In a robot tool changer a steel lock plate turns on this part and hangs the whole tool from it. Datum: rear face z = 0, tool side positive; angles from the top.

- Robot disc: 94 mm bore, z 0 to 6. Ten M5 screws from behind at radius 41, every 36° from 0°, reach 10 mm in; a 4 mm dowel at radius 26, 0°, stands 4 mm out.
- Lock plate: 94.1 mm bore with a 1 mm front chamfer, 4.7 thick, swings 16°. It needs 0.15 mm of play in front of the robot disc.
- Tool disc: bears at z 15; its recess, 102.4 mm across, starts at z 11.
- Ten air nipples enter from behind at radius 35, every 36° from 18°: 14.9 mm bodies, 16.7 × 2.9 collars, floating 0.15 mm sideways.
- Centre clear by 35 mm.
- 600 N m, 3,000 N pull, 5 to 60 °C.
- 400 a year.

The plate pulls on a lip, and the root of that lip is the critical place. I estimate 320 MPa there at 600 N m, still to be tested. 6061 would yield at that, so I use 7075-T6, at over 400 MPa in bar this thick.

The lip is 102 mm across and 4.15 thick. Its root has a 1 mm radius, which clears the plate's chamfer. It starts at 6 + 0.15 + 4.7 = 10.85 mm, which gives the plate its play.

Journal, lip and bore are turned in one chucking so that they run true. The journal measures 93.9 mm. Of its 0.2 mm of play about 0.05 goes at 60 °C, as aluminium grows more than steel. Hard anodising protects it from the plate.

Nipple holes of 15.2 mm, with 17 mm collar seats 3 deep, give the float and trap the nipples against the robot disc. The M5 threads lie between them.

CAD program (CadQuery, mm):

```python
"""Hub."""

import math
import cadquery as cq

POINT = math.tan(math.radians(31))  # rise of a 118 degree drill point
DISC_EDGE = 0.4
BORE_R = 20
PORT_ANGLES = [18 + 36 * k for k in range(10)]
STOP_D = 4
STOP_OUT = 4
JOURNAL_D, JOURNAL_PLAY = 94, 0.1  # plain bearing of the lock plate
HUB_T = 15
HUB_SUNK = 6
LIP_R = 51
LIP_EDGE = 1.7
LIP_ROOT = 1  # the lip carries the whole tool, so its root is rounded and the hub is 7075
HUB_M = 5
HUB_SCREW_R = 41
HUB_ANGLES = [36 * k for k in range(10)]
HUB_DOWEL_R = 26
NIPPLE_R = 35
NIPPLE_HOLE = 15.2  # each nipple floats and finds its socket
COLLAR_SEAT_D = 17
COLLAR_SEAT_DEPTH = 3
PLATE_T = 4.7
PLATE_PLAY = 0.15
JOURNAL_L = HUB_SUNK + PLATE_PLAY + PLATE_T


def polar(r, angle):
    return r * math.sin(math.radians(angle)), r * math.cos(math.radians(angle))


def ring(r, angles):
    return [polar(r, a) for a in angles]


def hub_profile():
    r, e = (JOURNAL_D - JOURNAL_PLAY) / 2, DISC_EDGE
    return [(BORE_R + e, 0), (r - e, 0), (r, e), (r, JOURNAL_L), (LIP_R, JOURNAL_L), (LIP_R, HUB_T - LIP_EDGE),
            (LIP_R - LIP_EDGE, HUB_T), (BORE_R + e, HUB_T), (BORE_R, HUB_T - e), (BORE_R, e)]


hub = (
    cq.Workplane("XZ")
    .polyline(hub_profile())
    .close()
    .revolve(360, (0, 0), (0, 1))
    .edges("%CIRCLE")
    .filter(lambda e: abs(e.Center().z - JOURNAL_L) < 0.01 and e.radius() < LIP_R - 1)
    .fillet(LIP_ROOT)
)

# the nipples go in from behind
hub = (
    hub.copyWorkplane(cq.Workplane("XY"))
    .pushPoints(ring(NIPPLE_R, PORT_ANGLES))
    .circle(NIPPLE_HOLE / 2)
    .cutBlind(HUB_T)
    .copyWorkplane(cq.Workplane("XY"))
    .pushPoints(ring(NIPPLE_R, PORT_ANGLES))
    .circle(COLLAR_SEAT_D / 2)
    .cutBlind(COLLAR_SEAT_DEPTH)
)

hub = (
    hub.copyWorkplane(cq.Workplane("XY", origin=(0, 0, HUB_T)))
    .pushPoints(ring(HUB_SCREW_R, HUB_ANGLES))
    .hole(HUB_M, HUB_T)
)

dowel_depth = STOP_OUT + 2
dowel_hole = (
    cq.Workplane("XZ")
    .polyline([(0, 0), (STOP_D / 2, 0), (STOP_D / 2, dowel_depth), (0, dowel_depth + POINT * STOP_D / 2)])
    .close()
    .revolve(360, (0, 0), (0, 1))
    .translate((0, HUB_DOWEL_R, 0))
)

result = hub.cut(dowel_hole)
```
